- Two of these bars, one 90 mm above the other, hold a row of eight fingers in a sack gripper.
- Fingers: stainless rods of 12.7 mm at 80 mm pitch, four on each side of the bar's middle. They pass upright through both bars and are fixed for good.
- Two steel levers, centred 140.6 mm from the middle on either side and 9.53 mm thick, take each bar in a mouth 25.6 mm high.
- The neighbouring row's middle is 640 mm away, on the same line.
- Worst load: the row's cylinder pushes blocked fingers with 120 N m, which the two bars share as a couple.
- Wet and dusty; counts as payload. 2,400 a year.

Blocked fingers load each bar with 120 / 0.09 = 1.3 kN sideways, or 167 N a finger. Outside each lever hang two fingers, 59 and 139 mm away, so the bar bends there with 33 N m. A square tube of 25.4 mm with a 1.2 mm wall has about 850 mm³, its round corners allowed for, and sees 39 MPa. A solid bar would only add payload.

The tube fills the lever's 25.6 mm mouth with 0.2 mm of play, and its flat sides give long straight welds.

Eight holes of 12.9 mm go through both walls, so each finger is guided twice in every bar and stands straight before it is welded. At 590 mm the bar ends 8.5 mm past its last hole and leaves 50 mm to the next row.

Stainless 304 matches the fingers, and needs no paint where sacks would rub it off. It is sawn to length and drilled in a jig.

The model, in FreeCAD:

```python
"""Finger bar."""

import FreeCAD as App
import Part
from FreeCAD import Vector

FINGER_BAR = (25.4, 25.4, 1.2)
FINGER_BAR_LENGTH = 590
FINGER_D, FINGER_PITCH, FINGERS = 12.7, 80, 8
FINGER_XS = [FINGER_PITCH * (k - (FINGERS - 1) / 2) for k in range(FINGERS)]


def rounded_bar(length, w, h, radius):
    """A bar along X, centred on the origin, with its long edges rounded."""
    bar = Part.makeBox(length, w, h, Vector(-length / 2, -w / 2, -h / 2))
    long_edges = [e for e in bar.Edges if abs(e.Length - length) < 1e-6]
    return bar.makeFillet(radius, long_edges)


w, h, wall = FINGER_BAR
length = FINGER_BAR_LENGTH

outside = rounded_bar(length, w, h, 2 * wall)
inside = rounded_bar(length + 2, w - 2 * wall, h - 2 * wall, wall)
tube = outside.cut(inside)

holes = [Part.makeCylinder((FINGER_D + 0.2) / 2, h + 2, Vector(x, 0, -h / 2 - 1)) for x in FINGER_XS]
tube = tube.cut(Part.makeCompound(holes))

result = tube
Part.show(result)
```
